Under a pod's seat is a luggage bay. Your part is its ceiling, and also hides the seat's front edge. Datum: x from the middle (left positive), y back from the seat's front, z from the floor.

- It hangs from two arms with undersides at z 607, x ±282 to ±332, y 26 to 254, by M4 screws at x ±289, y 95 and 185.
- A seat bearer fills y 28 to 53, z 607 to 632. Its screws need a key from below at x ±240, y 40.5.
- The cushion starts at y 3, z 632. Trim closes the sides beyond x ±279 as far as y 25.
- Limits: a plate at y 254, the left skin at x 332, a right-hand tube at x −297.
- Two 66 mm speakers sit on top at x ±150, y 148, and sound downward.

Bags knock it; the rider's weight doesn't reach it. Keep it above z 600. 60 a year.

It carries only itself and two speakers, so 2 mm aluminium sheet is enough. It is laser cut and folded once. The flat lies at z 605 to 607, directly under the arms, and takes almost nothing from the bay's height.

At the front the sheet turns up to z 640. That hides the bearer and the lowest 8 mm of the cushion. This upstand is 556.8 mm wide, 0.6 mm short of the trim at each end. Behind the trim the flat widens to reach under both arms. It is lopsided: it runs to x 331.5 on the left, but stops at x −296 on the right, 1 mm from the tube.

Four 4.5 mm holes take the fixing screws. Two 13 mm holes let a key reach the seat's front screws, so the seat comes off with the pan in place. Under each speaker are 19 holes of 5.5 mm.

The model, in FreeCAD:

```python
"""Seat pan. Here y runs back from the pod's nose: the seat's front, y 0 in the brief, is at y 572."""

import math
import FreeCAD as App
import Part
from FreeCAD import Vector

SIDES = (1, -1)  # left, right
HALF = 335
SKIN = 3
PANEL = 2
SEAM = 0.6
EDGE_BREAK = 0.3  # brushed onto the cut edges of the sheet metal that is too large to tumble
BULKHEAD = 824
BAY_TOP = 605
ARM_NOSE = 572
ARM_IN = 279
FLANK_FRONT = 598
WALL_IN = 295
FASCIA_TOP = 640
WIDE = 50
POST_X = HALF - SKIN - WIDE / 2
MID_Y = BULKHEAD + PANEL
BEARER_Y = 612.5
SEAT_ARM_Y = (FLANK_FRONT + MID_Y) / 2
INNER_X = POST_X - WIDE / 2
SPEAKER_X = 150
SPEAKER_Y = 720

PAN_SCREWS = [(s * (INNER_X + 7), SEAT_ARM_Y + dy) for s in SIDES for dy in (-45, 45)]
SEAT_SCREWS = [(s * 240, BEARER_Y) for s in SIDES]

BEND_Y = ARM_NOSE + 2 * PANEL  # axis of the bend, with inner radius PANEL
BEND_Z = BAY_TOP + 2 * PANEL


def folded(x0, x1):
    """The bent front of the sheet, from x0 to x1."""
    def bend(r):
        k = r * math.sqrt(0.5)
        return [Vector(x0, BEND_Y - r, BEND_Z), Vector(x0, BEND_Y - k, BEND_Z - k), Vector(x0, BEND_Y, BEND_Z - r)]

    back = FLANK_FRONT + 10
    outer, inner = bend(2 * PANEL), bend(PANEL)
    front_top = Vector(x0, ARM_NOSE, FASCIA_TOP)
    rear_top = Vector(x0, ARM_NOSE + PANEL, FASCIA_TOP)
    back_low = Vector(x0, back, BAY_TOP)
    back_high = Vector(x0, back, BAY_TOP + PANEL)
    wire = Part.Wire([
        Part.makeLine(front_top, outer[0]),
        Part.Arc(outer[0], outer[1], outer[2]).toShape(),
        Part.makeLine(outer[2], back_low),
        Part.makeLine(back_low, back_high),
        Part.makeLine(back_high, inner[2]),
        Part.Arc(inner[2], inner[1], inner[0]).toShape(),
        Part.makeLine(inner[0], rear_top),
        Part.makeLine(rear_top, front_top),
    ])
    return Part.Face(wire).extrude(Vector(x1 - x0, 0, 0))


def block(x0, x1, y0, y1, z0, z1):
    return Part.makeBox(x1 - x0, y1 - y0, z1 - z0, Vector(x0, y0, z0))


def bore(places, d):
    """A round hole through the pan at each place (x, y)."""
    return [Part.makeCylinder(d / 2, PANEL + 1, Vector(x, y, BAY_TOP - 0.5)) for x, y in places]


def break_edges(panel, size):
    """Chamfers a sheet's outline and openings on both sides, but not its round holes; size 0 leaves it as the laser cuts it."""
    if not size:
        return panel
    cut_edges = []
    for edge in panel.Edges:
        c = edge.CenterOfMass
        round_hole = len(edge.Vertexes) < 2
        across_sheet = edge.Length < PANEL + 0.01
        bend_line = abs(c.x) < 0.01 and c.y < BEND_Y + 0.01 and c.z < BEND_Z + 0.01
        if not (round_hole or across_sheet or bend_line):
            cut_edges.append(edge)
    return panel.makeChamfer(size, cut_edges)


def speaker_holes():
    return [(s * SPEAKER_X + r * math.cos(math.radians(a)), SPEAKER_Y + r * math.sin(math.radians(a))) for s in SIDES
            for r, step in ((0, 360), (10, 60), (20, 30)) for a in range(0, 360, step)]


edge_break = EDGE_BREAK

pan = folded(-ARM_IN + SEAM, ARM_IN - SEAM)
pan = pan.fuse(block(-WALL_IN - 1, HALF - SKIN - 0.5, FLANK_FRONT, MID_Y - 0.5, BAY_TOP, BAY_TOP + PANEL)).removeSplitter()
holes = bore(PAN_SCREWS, 4.5)
holes += bore(SEAT_SCREWS, 13)
holes += bore(speaker_holes(), 5.5)  # sound holes
pan = pan.cut(holes)

result = break_edges(pan, edge_break)
Part.show(result)
```
